Three bare aluminium risers climb past the front of a transformer's upper core beam, and need a rest behind them. This part fills the space between; a separate cap clamps the risers from the front.

Across the tank, from its middle:
- The risers cover -258 to -204, -99 to -11 and 54 to 188 mm at this height. Their rear faces are 74.5 mm in front of the beam's web. The beam is an earthed channel, open to the front, with 130 mm between its flanges.
- Fixed M8 studs stand out of the beam at -160, 0 and 200, all at one height.
- Three insulated leads, 12 mm thick, run upward in front of the cap at -80, 48 and 270. They are lashed here.

The risers are at up to 95 V from each other. In an output short circuit, estimated at 26 kA peak, neighbours 176 mm apart push each other sideways with 0.2 x 26² / 0.176 = 770 N/m, or about 200 N over 0.27 m.

It lives in transformer oil of up to 84 °C (estimated). Quantity: 300 a year.

A metal bar here would join three phases to each other and to the earthed beam, so the part must insulate. Dried beech does that under oil, and it needs only a saw and a drill.

One straight bar serves all three risers. It is 74.5 mm deep, which fills the space from beam to risers, and 30 mm high. It runs from -275 to 285 mm: the left end passes the outer riser by 17 mm, and the right end goes far enough to lash the lead at 270.

Three 9 mm holes take the M8 studs and leave 10.5 mm of wood above and below.

The front face is plain, without grooves, because the risers cross it at different slants. Friction holds them sideways. With a coefficient of 0.2 on two faces, 200 N needs 200 / (2 x 0.2) = 500 N of clamping on a riser, which M8 studs give easily.

The model, in OpenSCAD:

```openscad
// Riser cleat. x runs across the tank from its middle, y up from the studs' height, z forward from the beam's web.

$fn = 96;

STACK = 137;
LINER_T = 2;
BEAM_T = 5;
BEAM_Y = STACK / 2 + LINER_T;
RISER_Y = -150;
CLEAT_H = 30;
CLEAT_FROM = -275;
CLEAT_TO = 285;
CLEAT_STUDS = [-160, 0, 200];
CLEAR_8 = 9;  // clearance hole for M8

thickness = -RISER_Y - BEAM_Y - BEAM_T;
eps = 0.1;

difference() {
    translate([CLEAT_FROM, -CLEAT_H / 2, 0])
        cube([CLEAT_TO - CLEAT_FROM, CLEAT_H, thickness]);

    for (x = CLEAT_STUDS)
        translate([x, 0, -eps])
            cylinder(d = CLEAR_8, h = thickness + 2 * eps);
}
```
